Forty small pivots a year are needed to carry the gas spring and check link of a robot's lid. Each stands on a sheet with a 5.5 mm hole and is held by an M5 screw, with a 15 mm washer and a lock nut at the outer end. Outward from the sheet it carries a 2.5 mm link with an 8.4 mm hole, a 5 mm spacer, and the spring's eye, 6 mm wide with an 8.1 mm bore; all must turn freely with the nut tight. The spring pushes with 150 N at 13.5 mm from the sheet, the link can pull 1,000 N at 3.5 mm, and the air is damp and salty.

If the nut clamped the eye or the link, the lid would stick. So the pin is a sleeve: the screw clamps the sleeve to the sheet, and the moving pieces turn on its outside.

It is turned from stainless 304 bar, drilled 5.3 for the screw and parted off. The barrel is 7.95, which leaves 0.15 mm in the spring's eye. A flange of 18 × 2 seats it square on the sheet and keeps the link off the paint.

Above the flange the barrel is 15 mm long. The pieces on it add up to 13.5, so 1.5 mm of play remains under the washer.

At the flange the spring bends the barrel with 150 × 11.5 N mm and the link with 1,000 × 1.5. The two act in opposite directions, but even added they give only 3,225 / 39.6 mm³ = 81 MPa, without counting the screw.

The part in build123d (millimetres):

```python
"""Stay pin. A screw right through clamps its flange to the sheet; check link and gas spring turn on its barrel"""

from build123d import *

BASE = (Align.CENTER, Align.CENTER, Align.MIN)
STAY_PIN_D, STAY_PIN_BORE, STAY_PIN_L, STAY_FLANGE_D, STAY_FLANGE_T = 7.95, 5.3, 17, 18, 2
POST_EDGE = 0.3

with BuildPart() as pin:
    Cylinder(STAY_FLANGE_D / 2, STAY_FLANGE_T, align=BASE)
    Cylinder(STAY_PIN_D / 2, STAY_PIN_L, align=BASE)
    chamfer(pin.edges().group_by(Axis.Z)[-1], POST_EDGE)
    Hole(STAY_PIN_BORE / 2)

result = pin.part
```
